Inside a slim machine head a carriage slides lengthwise over the floor, and this frame stands astride it to hold up the cover and stop the carriage at its front end. Heights count from the floor and widths from the middle: the carriage is 30 wide and 52.5 high, and behind the frame it has a rib that reaches 28.5 to the left and meets the bumper; the cover's roof lies 65.8 up and takes one screw in the middle; M3 screws come up through the floor 25.5 mm either side; and a circuit board stands against the frame's right edge, 30 mm out, with a screw at 32.5. A 6 mm rubber bumper on the rear face, 25.5 left and 29.5 up, takes up to 123 N, the place is dry, and 100 a year are wanted.

The carriage must pass through, so this is a portal: 60 mm wide, with a gate of 42 mm and a top edge 54.5 mm up. That leaves 6 mm beside the carriage and 2 mm above it. I mill it from 8 mm 6061 plate, the gate in the same cut as the outline.

The bumper's leg decides the section. Taken alone, a 9 × 8 mm leg sees 123 N × 29.5 mm over 96 mm³, about 38 MPa, far below what 6061-T6 bears. Nine millimetres also gives the M3 foot thread a centre with 3 mm on each side, and lets the board's M2.5 thread end inside the leg. The shoulders slope in to a crown 36 mm wide, which still leaves about 7 mm at the gate's rounded corners, and 11 mm over the gate for the roof screw.

CAD program (FreeCAD, mm):

```python
"""Front support. Bridges the carriage and carries the front bumper. y is up, with y = 0 at 29.5 above the floor; x = 0 is the middle, and z runs from the rear face to the front."""

import FreeCAD as App
import Part
from FreeCAD import Vector

PITCH = {2: 0.4, 2.5: 0.45, 3: 0.5, 4: 0.7, 5: 0.8, 6: 1, 8: 1.25}
CORE = {2: 1.6, 2.5: 2.05, 3: 2.5, 4: 3.3, 5: 4.2, 6: 5, 8: 6.8}
RUN_OUT = 3  # pitches of drilled hole under a blind thread
POINT = 0.3  # height of a drill's point, in diameters
SHEET = 1.2  # thickness of the cover's sheet
HEAD_H = 75
COVER_SCREWS_Y = (143.5, 223.5)
BELLY, ROOF = -HEAD_H / 2, HEAD_H / 2 - SHEET - 0.1
SPINE_T = 8
BED = BELLY + SPINE_T
SUPPORT_W = 60
SUPPORT_ROOF = (24, 36)
SUPPORT_Y, SUPPORT_T, GATE_W, GATE_TOP, SUPPORT_SCREWS_X = 146.5, 8, 42, 25, (-25.5, 25.5)  # SUPPORT_Y: the rear face, measured along the head
THRUST_Y = 234
THRUST_T = 14
JUNCTION_HOLES = [(SUPPORT_Y - SUPPORT_T / 2, 3), (THRUST_Y - THRUST_T / 2, 3), (THRUST_Y - THRUST_T / 2, -18)]


def mouth(at, outward):
    """The place of a hole or screw: z points out of the material."""
    return App.Placement(Vector(*at), App.Rotation(Vector(0, 0, 1), Vector(*outward)))


def turned(profile):
    """A round piece about z, from the (diameter, z) corners of its half section."""
    points = [Vector(d / 2, 0, z) for d, z in profile]
    half = Part.Face(Part.makePolygon(points + points[:1]))
    return half.revolve(Vector(0, 0, 0), Vector(0, 0, 1), 360)


def blind_thread(size, depth):
    """A tapped hole and the drilled hole under it, from z = 0 down."""
    floor = depth + RUN_OUT * PITCH[size]
    section = [(0, 0), (size, 0), (size, -depth), (CORE[size], -depth), (CORE[size], -floor), (0, -floor - POINT * CORE[size])]
    return turned(section)


def frame_outline(shoulder, crown):
    """The frame's outline, without the gate: height of the shoulders, width of the crown."""
    right = [(SUPPORT_W / 2, BED), (SUPPORT_W / 2, shoulder), (crown / 2, ROOF)]
    points = [Vector(x, y, 0) for x, y in right + [(-x, y) for x, y in reversed(right)]]
    return Part.Face(Part.makePolygon(points + points[:1]))


def frame_threads(rear, thick, foot_size, feet_x):
    """Size, depth and place of the holes in a frame's edges: feet, roof and junction board."""
    inside = lambda y: rear - thick < y < rear
    return ([(foot_size, 9, mouth((x, BED, thick / 2), (0, -1, 0))) for x in feet_x]
            + [(2.5, 6, mouth((0, ROOF, rear - y), (0, 1, 0))) for y in COVER_SCREWS_Y if inside(y)]
            + [(2.5, 6, mouth((SUPPORT_W / 2, z, rear - y), (1, 0, 0))) for y, z in JUNCTION_HOLES if inside(y)])


SUPPORT_THREADS = frame_threads(SUPPORT_Y, SUPPORT_T, 3, SUPPORT_SCREWS_X)

support = frame_outline(*SUPPORT_ROOF).extrude(Vector(0, 0, SUPPORT_T))
gate = Part.makeBox(GATE_W, HEAD_H, SUPPORT_T, Vector(-GATE_W / 2, GATE_TOP - HEAD_H, 0))
gate = gate.makeFillet(3.5, [e for e in gate.Edges if e.BoundBox.ZLength > SUPPORT_T / 2])
support = support.cut(gate)
for size, depth, place in SUPPORT_THREADS:
    support = support.cut(blind_thread(size, depth).transformed(place.toMatrix()))

result = support
Part.show(result)
```
